- Job: finger-safe insulating body of a right-angle 1500 V DC plug; 200,000 a year.
- Datum: socket axis Y (front negative) crosses cable axis Z (down negative).
- Copper terminal to enclose: socket Ø8.7 from y −11, its mouth tapered to Ø7.2; palm 12.5 wide, y 0.9 to 6.3; barrel Ø9.4 down to z −41.5, its last 10 mm free for crimping.
- Receptacle collar: Ø15.6 outside, Ø11 inside, bottoming at y −0.3. A Ø10.7 nose codes the pole and carries a seal of bore 8.9, width 2.8.
- Gland nut: Pg 9 thread, stops at z −20. Its Ø15.3 mouth covers a 12.5 × 1.5 O-ring.
- Latch slider: y −7.2 to −1.7, with a guide tongue 1.2 wide on to −0.7; moves 1.6 left and 35° down. Its Ø4.2 button is pressed from the right at y −3.9, z −11.7. A Ø3 return spring pushes it back from a seat in the body at x −6.9, y −3.9, z −15.1. A snap-on cover closes the front left.
- Loads: 90 N pull through the latch; 6000 V test; −40 to +110 °C.

The body has to insulate live copper without a joint, so it is PA6-GF30 V0 injection moulded round the terminal. Two side slides form the flanks and seal groove.

- The nose leaves 1.0 mm over the socket. Its seal groove is Ø9.2 and ends level with the socket's mouth, where the tapered copper keeps 0.94 mm of wall.
- The nose runs 4.4 mm past the socket with a Ø6.9 bore, too small for a finger.
- The shroud narrows from Ø16 to 15.8, 0.2 to 0.1 mm clear of the collar a side. Its floor is 1.2 mm from the palm.
- The latch pocket stops at y −1.5 and its guide groove at −0.5, which leaves 1.4 mm to the copper. The room for the cover's hook goes to −0.4 and leaves 1.25 mm, to the copper that slopes forward below the palm.
- The shroud's window has a sill sloped at 35°, along the slider's travel. Its front wall takes the 90 N.
- The spigot is 10.5 mm long, so 11 mm of barrel stands free. A Ø12.9 seat gives the O-ring 20% squeeze under the nut.
- The thumb scoop has a dimple round the button, so a fingertip can follow the whole stroke.

The part in build123d (millimetres):

```python
"""Head."""

from math import cos, isclose, radians, sin, tan
from build123d import *

DRAFT = 0.6
SLOPE = tan(radians(DRAFT))
PLAY, SEAM = 0.2, 0.1
HEAD_R, HEAD_DEPTH, HEAD_BASE = 9.2, 16.8, -20
FRONT, BACK = -HEAD_DEPTH / 2, HEAD_DEPTH / 2
FRONT_CHAMFER, BACK_CHAMFER, EDGE_R = 2.2, 1.5, 0.3
SHROUD_Y, SHROUD_BORE, GAP_FLOOR = -9.7, 16, -0.3
NOSE_D, NOSE_Y, NOSE_BORE, NOSE_CHAMFER, NOSE_FLARE = 10.7, -15.4, 6.9, 0.4, 0.5  # 10.7 codes the positive pole
GROOVE_D, GROOVE_FRONT, GROOVE_BACK = 9.2, -14.3, -11
RIB_COUNT, RIB_Y, RIB_PITCH, RIB_R, RIB_ARC_R, RIB_LIFT = 3, -0.8, 3.3, 0.8, 8.3, 0.85
SPINE_TOP, SPINE_W, SPINE_Y, SPINE_FLANK, SPINE_RAMP = 10, 2.6, -5.5, 60, 30
KEY_ANGLES, KEY_R, KEY_H = (232, 251.5), 1, 0.35
SCOOP_DEPTH, SCOOP_H, SCOOP_R = 1, 15.6, 2.5
SCOOP_BACK = 5
BADGE_D, BADGE_DEPTH = 6.2, 0.2
THREAD_D = 15.2
SPIGOT_L, SPIGOT_END_D, SPIGOT_LEAD, SPIGOT_ROOT_D, SPIGOT_ROOT_L = 10.5, 13.7, 1, 15, 0.7
ORING_SEAT_D = 12.9
ORING_SEAT_W = 2
COVER_TOP, COVER_BOTTOM, COVER_RIGHT, COVER_PEAK = -6.2, -17.6, 6.3, -8
COVER_BACK, COVER_CORNER, TAB_END, TAB_H = -0.8, 2, 2.5, 3.4
WINDOW_Y = 0.35
WINDOW_Z = COVER_TOP - TAB_H / 2
COVER_WALL = 1
BARB_H = 0.5
BARB_L = 1.4
HOOK_T, HOOK_TOP, HOOK_Y, HOOK_FLOOR = 0.8, -15.2, -1.7, -0.4  # holds the corner across from the window
COVER_INSIDE, COVER_UNDER = -HEAD_R + COVER_WALL, FRONT + COVER_WALL
BUTTON_D = 4.2
BUTTON_Y = -3.9
BUTTON_Z = -11.7
BOLT_V = -4.4
SILL_X = -2.5
SLIDE_ANGLE = 35
FITTING_TRAVEL = 4.4
SLIDE = Vector(cos(radians(SLIDE_ANGLE)), 0, sin(radians(SLIDE_ANGLE)))
BUTTON_DROP, DIMPLE_R, DIMPLE_DEPTH, DIMPLE_Y = 2.1, 6, 1.1, -3.5  # a fingertip follows the whole stroke
POCKET_FLOOR, POCKET_FOOT = -1.5, -17
SLIDER_RIGHT = 5.7
SLIDER_TOP = -8.1
TONGUE_U, TONGUE_V, TONGUE_L, TONGUE_W, TONGUE_H = -1, -10.1, 6, 1.2, 1
SPRING_V = -8.4
SEAT_U = -14.3
SEAT_V = -7.3
CUP_DEPTH = 1
SPRING_D = 3
BARREL_D, BARREL_END, BARREL_CHAMFER = 9.4, -41.5, 0.4  # stands 11 free, for a hexagon die 9 wide
BARREL_BORE, BARREL_DEPTH, BARREL_FLARE = 7, 14, 7.8  # 25 mm2 conductor, IEC 60228
PALM_W, PALM_FRONT, PALM_BACK, PALM_FOOT, EYE_D = 12.5, 0.9, 6.3, -18, 8.5
SPOTFACE_D, SPOTFACE_DEPTH, SPOTFACE_CONE = 11, 0.6, 118  # seats the sleeve's shoulder
SHANK_D, SHANK_FOOT, FORGE_DRAFT, FORGE_R, FORGE_STOCK = 11.5, -18.5, 5, 1.5, 1
DRILL_POINT = 140
SLEEVE_Y, SLEEVE_BORE, SLEEVE_CHAMFER = -11, 6.1, 0.15
SLEEVE_D, SLEEVE_DRILL, SLEEVE_DEPTH, NECK_D, NECK_L, SHOULDER_D = 8.7, 5.8, 15, 7.2, 2, 10.4
SHOULDER_L, SLEEVE_L = PALM_FRONT - SLEEVE_Y, PALM_BACK - SLEEVE_Y
TENON_D = EYE_D + 0.04  # press fit with a straight knurl, whose teeth cut into the eye and carry the current
RECESS_D, RECESS_START, RECESS_END = 7, 3, 14.2
RIM_BORE, RIM_DEPTH, RIM_FLARE = 7, 0.7, 0.5
THREAD_TOP = HEAD_BASE - SPIGOT_ROOT_L - ORING_SEAT_W


def front_plane(y):
    """Sketch plane at y, with X and Z as its axes; its normal points to the front."""
    return Plane.XZ.offset(-y)


def slide_plane(y):
    """The same plane, with U and V as its axes."""
    return Plane((0, y, 0), x_dir=SLIDE, z_dir=(0, -1, 0))


def drill_tip(d):
    return d / 2 / tan(radians(DRILL_POINT / 2))


def seat_depth(d):
    """How far the lug's conical seat lies under the palm's face at this diameter."""
    return SPOTFACE_DEPTH + (SPOTFACE_D - d) / 2 / tan(radians(SPOTFACE_CONE / 2))


def shroud_outline(gap=0):
    """The shroud with the two keys on which the cover slides."""
    with BuildSketch() as outline:
        Circle(HEAD_R + gap)
        for angle in KEY_ANGLES:
            with PolarLocations(HEAD_R + KEY_H - KEY_R, 1, angle):
                Circle(KEY_R + gap)
    return outline.sketch


def cover_skin(gap):
    """The cover's wall round the head's front left corner; with no gap, its seat in the head."""
    top, bottom, right, back = COVER_TOP - gap, COVER_BOTTOM + gap, COVER_RIGHT - gap, COVER_BACK - gap
    tab_end, tab_foot = TAB_END - gap, COVER_TOP - TAB_H + gap
    with BuildPart() as skin:
        with BuildSketch() as plan:
            Rectangle(2 * HEAD_R, HEAD_DEPTH)
            chamfer(plan.vertices(), FRONT_CHAMFER)
            offset(amount=-COVER_WALL, kind=Kind.INTERSECTION, mode=Mode.SUBTRACT)
        extrude(amount=HEAD_BASE)
        with BuildSketch(Plane.XZ):
            Polygon((-HEAD_R, top), (-HEAD_R, bottom), (right, bottom), (right, COVER_PEAK - gap), (right / 2, top), align=None)
            add(shroud_outline(gap), mode=Mode.SUBTRACT)
        extrude(amount=HEAD_DEPTH, both=True, mode=Mode.INTERSECT)
        with BuildSketch(Plane.YZ):
            Polygon((FRONT, top), (FRONT, bottom), (back - COVER_CORNER, bottom), (back, bottom + COVER_CORNER),
                    (back, tab_foot), (tab_end, tab_foot), (tab_end, top), align=None)
        extrude(amount=HEAD_R, both=True, mode=Mode.INTERSECT)
    return skin.part


def catch_window():
    """The bolt's way through the shroud. The sill slopes with the travel and takes the collar's side thrust."""
    with BuildPart() as window:
        with BuildSketch(front_plane(COVER_UNDER)):
            with Locations((SILL_X, COVER_TOP)):
                Rectangle(HEAD_R, TAB_H, align=Align.MAX)
            with Locations(Rot(0, 0, SLIDE_ANGLE)), Locations((0, BOLT_V - SEAM)):
                Rectangle(2 * HEAD_R, HEAD_R, align=Align.MAX, mode=Mode.SUBTRACT)
        extrude(amount=COVER_UNDER - POCKET_FLOOR)
    return window.part


def right_openings():
    """The button's hole, oblong as the button sinks on its way in, and the window of the cover's hook."""
    with BuildPart() as openings:
        with BuildSketch(Plane.YZ.offset(SLIDER_RIGHT - PLAY)):
            with Locations((BUTTON_Y, BUTTON_Z - BUTTON_DROP / 2)):
                SlotCenterToCenter(BUTTON_DROP, BUTTON_D + 2 * PLAY, rotation=90)
            with Locations((HOOK_FLOOR, COVER_BOTTOM + SEAM)):
                Rectangle(HOOK_FLOOR - HOOK_Y + SEAM, BARB_L + 2 * SEAM, align=(Align.MAX, Align.MIN))
        extrude(amount=HEAD_R)
    return openings.part


def head_body():
    """The head's outer form, without the room of the terminal."""
    nose_r, bore_r = NOSE_D / 2, NOSE_BORE / 2
    seat_top, spigot_end = HEAD_BASE - SPIGOT_ROOT_L, HEAD_BASE - SPIGOT_L
    with BuildPart() as spine:
        rise = SPINE_TOP - SHROUD_BORE / 2
        with BuildSketch(Plane.XZ), Locations((0, SPINE_TOP)):
            Trapezoid(SPINE_W + 2 * rise / tan(radians(SPINE_FLANK)), rise, SPINE_FLANK, align=(Align.CENTER, Align.MAX))
            Circle(HEAD_R, align=(Align.CENTER, Align.MAX), mode=Mode.INTERSECT)
        extrude(amount=HEAD_DEPTH, both=True)
        rear = BACK - BACK_CHAMFER - (SPINE_TOP - HEAD_R)
        with BuildSketch(Plane.YZ), Locations((0, SPINE_TOP)):
            Polygon((SPINE_Y, 0), (SPINE_Y - rise / tan(radians(SPINE_RAMP)), -rise), (rear + rise, -rise), (rear, 0), align=None)
        extrude(amount=HEAD_R, both=True, mode=Mode.INTERSECT)

    with BuildPart() as head:
        with BuildSketch(Plane.XZ):
            Circle(HEAD_R)
            Rectangle(2 * HEAD_R, -HEAD_BASE, align=(Align.CENTER, Align.MAX))
        extrude(amount=BACK, both=True)
        for side, size in ((0, FRONT_CHAMFER), (-1, BACK_CHAMFER)):
            chamfer(head.faces().sort_by(Axis.Y)[side].edges().sort_by(Axis.Z)[1:], size)
        fillet(head.faces().sort_by(Axis.Z)[0].edges(), EDGE_R)
        with BuildSketch(front_plane(SHROUD_Y)):
            add(shroud_outline())
        extrude(amount=SHROUD_Y - FRONT - FRONT_CHAMFER)

        # Grip ribs, spine, thumb scoop and the round recess in the back
        with Locations(front_plane(RIB_Y)):
            with Locations([(0, RIB_LIFT, (k - RIB_COUNT // 2) * RIB_PITCH) for k in range(RIB_COUNT)]):
                Torus(RIB_ARC_R, RIB_R, rotation=(0, 0, -90))
        add(spine.part)
        with BuildPart(mode=Mode.SUBTRACT) as scoop:
            with Locations((HEAD_R - SCOOP_DEPTH, SCOOP_BACK, BUTTON_Z)):
                Box(3 * SCOOP_R, HEAD_DEPTH, SCOOP_H, align=(Align.MIN, Align.MAX, Align.CENTER))
            fillet(scoop.edges(), SCOOP_R)
        with BuildSketch(front_plane(BACK)):
            Circle(BADGE_D / 2)
        extrude(amount=BADGE_DEPTH, mode=Mode.SUBTRACT)

        # Shroud bore, then the nose with its seal groove
        with BuildSketch(Plane.ZX.offset(SHROUD_Y)):
            Circle(SHROUD_BORE / 2)
        extrude(amount=GAP_FLOOR - SHROUD_Y, taper=DRAFT, mode=Mode.SUBTRACT)
        with BuildSketch():
            Polygon((0, GAP_FLOOR), (0, SLEEVE_Y), (bore_r, SLEEVE_Y), (bore_r, NOSE_Y + NOSE_FLARE), (bore_r + NOSE_FLARE, NOSE_Y),
                    (nose_r - NOSE_CHAMFER, NOSE_Y), (nose_r, NOSE_Y + NOSE_CHAMFER), (nose_r, GROOVE_FRONT),
                    (GROOVE_D / 2, GROOVE_FRONT), (GROOVE_D / 2, GROOVE_BACK), (nose_r, GROOVE_BACK),
                    (nose_r + (GAP_FLOOR - GROOVE_BACK) * SLOPE, GAP_FLOOR), align=None)
        revolve(axis=Axis.Y)

        # Spigot with O-ring seat and thread; the roots of seat, nose and shroud are rounded
        with BuildSketch(Plane.XZ):
            Polygon((0, HEAD_BASE), (0, spigot_end), (SPIGOT_END_D / 2, spigot_end), (THREAD_D / 2, spigot_end + SPIGOT_LEAD),
                    (THREAD_D / 2, THREAD_TOP), (ORING_SEAT_D / 2, THREAD_TOP), (ORING_SEAT_D / 2, seat_top),
                    (SPIGOT_ROOT_D / 2, seat_top), (SPIGOT_ROOT_D / 2, HEAD_BASE), align=None)
        revolve(axis=Axis.Z)
        circles = head.edges().filter_by(GeomType.CIRCLE)
        fillet(circles.filter_by(lambda e: isclose(e.radius, ORING_SEAT_D / 2) or isclose(e.arc_center.Y, GAP_FLOOR)), EDGE_R)

        # Cover seat and barb
        add(cover_skin(0), mode=Mode.SUBTRACT)
        with BuildSketch(Plane.XY.offset(WINDOW_Z)), Locations((COVER_INSIDE, WINDOW_Y + BARB_L / 2)):
            Polygon((0, 0), (-BARB_H, 0), (-BARB_H, -PLAY), (0, -BARB_L), align=None)
        extrude(amount=BARB_L / 2, both=True)

        # Slider pocket with the spring's cup and the tongue's groove
        with BuildSketch(front_plane(COVER_UNDER)):
            with Locations((SLIDER_RIGHT, COVER_TOP)):
                Rectangle(SLIDER_RIGHT - COVER_INSIDE + PLAY, COVER_TOP - POCKET_FOOT, align=Align.MAX)
            add(shroud_outline(), mode=Mode.SUBTRACT)
            with Locations((0, SLIDER_TOP + PLAY)):
                Rectangle(HEAD_R, HEAD_R, align=Align.MIN, mode=Mode.SUBTRACT)
            with Locations(Rot(0, 0, SLIDE_ANGLE)), Locations((SEAT_U + CUP_DEPTH, SEAT_V)):
                Rectangle(HEAD_R, HEAD_R, align=Align.MAX, mode=Mode.SUBTRACT)
        extrude(amount=COVER_UNDER - POCKET_FLOOR, taper=DRAFT, mode=Mode.SUBTRACT)
        with BuildSketch(Plane(slide_plane(BUTTON_Y).from_local_coords((SEAT_U, SPRING_V)), x_dir=(0, -1, 0), z_dir=SLIDE)):
            with Locations((HEAD_R / 2, 0)):
                SlotCenterToCenter(HEAD_R, SPRING_D + 2 * PLAY)
        extrude(amount=CUP_DEPTH + PLAY, mode=Mode.SUBTRACT)
        with BuildSketch(slide_plane(POCKET_FLOOR)), Locations((TONGUE_U + PLAY, TONGUE_V)):
            Rectangle(TONGUE_L + FITTING_TRAVEL + 2 * PLAY, TONGUE_W + 2 * PLAY, align=(Align.MAX, Align.CENTER))
        extrude(amount=-TONGUE_H, mode=Mode.SUBTRACT)

        # Room for the cover's hook, catch window, right wall's openings and dimple
        with BuildSketch(front_plane(COVER_UNDER)), Locations((SLIDER_RIGHT, COVER_BOTTOM)):
            Rectangle(HOOK_T + BARB_H + PLAY, HOOK_TOP + PLAY - COVER_BOTTOM, align=(Align.MAX, Align.MIN))
        extrude(amount=COVER_UNDER - HOOK_FLOOR, taper=DRAFT, mode=Mode.SUBTRACT)
        add([catch_window(), right_openings()], mode=Mode.SUBTRACT)
        with Locations((HEAD_R - SCOOP_DEPTH - DIMPLE_DEPTH + DIMPLE_R, DIMPLE_Y, BUTTON_Z - BUTTON_DROP / 2)):
            Sphere(DIMPLE_R, mode=Mode.SUBTRACT)
    return head.part


def lug_forging():
    """A round shank that slopes into a flat palm behind the latch."""
    r, end, top = SHANK_D / 2, BARREL_END - FORGE_STOCK, PALM_FOOT + SHANK_D / 2
    with BuildPart() as forging:
        with BuildSketch(front_plane(PALM_FRONT)) as palm:
            Circle(PALM_W / 2)
            Rectangle(PALM_W, -PALM_FOOT, align=(Align.CENTER, Align.MAX))
            fillet(palm.vertices().group_by(Axis.Y)[0], 2 * FORGE_R)
        extrude(amount=PALM_FRONT - PALM_BACK, taper=FORGE_DRAFT)
        fillet(forging.faces().sort_by(Axis.Y)[-1].edges(), FORGE_R)
        with BuildSketch(Plane.YZ) as shank:
            Polygon((0, top), (0, end - r * tan(radians(FORGE_DRAFT))), (r, end), (r, top), align=None)
            fillet(shank.vertices().sort_by(Axis.Y)[1], FORGE_R)
        revolve(axis=Axis.Z)
        with BuildSketch(Plane.YZ), Locations((PALM_FRONT, PALM_FOOT)):
            Polygon((0, 0), (0, SHANK_D), (-SHANK_D, SHANK_D), (-SHANK_D, -SHANK_D), align=None)
        extrude(amount=SHANK_D, both=True, mode=Mode.SUBTRACT)
    return forging.part


def make_lug():
    bore_r, flare_r = BARREL_BORE / 2, BARREL_FLARE / 2
    with BuildPart() as lug:
        add(lug_forging())
        split(bisect_by=Plane.XY.offset(BARREL_END))
        with BuildSketch(Plane.XZ), Locations((0, BARREL_END)):
            Polygon((0, 0), (flare_r, 0), (bore_r, flare_r - bore_r), (bore_r, BARREL_DEPTH),
                    (0, BARREL_DEPTH + drill_tip(BARREL_BORE)), align=None)
            with Locations((BARREL_D / 2, 0)):
                Rectangle(SHANK_D, SHANK_FOOT - BARREL_END, align=Align.MIN)
        revolve(axis=Axis.Z, mode=Mode.SUBTRACT)
        chamfer(lug.faces().sort_by(Axis.Z)[0].outer_wire().edges(), BARREL_CHAMFER)
        with BuildSketch(), Locations((0, PALM_FRONT)):
            Polygon((0, 0), (SPOTFACE_D / 2, 0), (SPOTFACE_D / 2, SPOTFACE_DEPTH), (0, seat_depth(0)), align=None)
        revolve(axis=Axis.Y, mode=Mode.SUBTRACT)
        with Locations(Plane.ZX.offset(PALM_BACK)):
            CounterSinkHole(EYE_D / 2, EYE_D / 2 + RIM_FLARE, counter_sink_angle=90)
    return lug.part


def make_sleeve(staked=True):
    """Mouth at z = 0. The crown spring snaps into the recess; the far rim is staked into the lug."""
    body_r, tenon_r, bore_r, recess_r, rim_r = SLEEVE_D / 2, TENON_D / 2, SLEEVE_BORE / 2, RECESS_D / 2, RIM_BORE / 2
    flare = RIM_FLARE if staked else 0
    inside = [(bore_r + SLEEVE_CHAMFER, 0), (bore_r, -SLEEVE_CHAMFER), (bore_r, -RECESS_START), (recess_r, -RECESS_START),
              (recess_r, -RECESS_END), (bore_r, -RECESS_END), (bore_r, -SLEEVE_DEPTH), (SLEEVE_DRILL / 2, -SLEEVE_DEPTH),
              (0, -SLEEVE_DEPTH - drill_tip(SLEEVE_DRILL))]
    rim = [(0, RIM_DEPTH), (rim_r, RIM_DEPTH), (rim_r, RIM_FLARE), (rim_r + flare, 0), (tenon_r + flare, 0), (tenon_r, RIM_FLARE)]
    outside = [*[(d / 2, -SHOULDER_L - seat_depth(d)) for d in (TENON_D, SHOULDER_D)], (SHOULDER_D / 2, -SHOULDER_L),
               (body_r, -SHOULDER_L), (body_r, -NECK_L), (NECK_D / 2, 0)]
    with BuildPart() as sleeve:
        with BuildSketch(Plane.XZ):
            Polygon(*inside, *[(r, z - SLEEVE_L) for r, z in rim], *outside, align=None)
        revolve(axis=Axis.Z)
    return sleeve.part


with BuildPart() as head:
    add(head_body())
    add([make_lug(), front_plane(SLEEVE_Y) * make_sleeve()], mode=Mode.SUBTRACT)

result = head.solids().sort_by(SortBy.VOLUME)[-1]  # the terminal's two bores stay empty
```
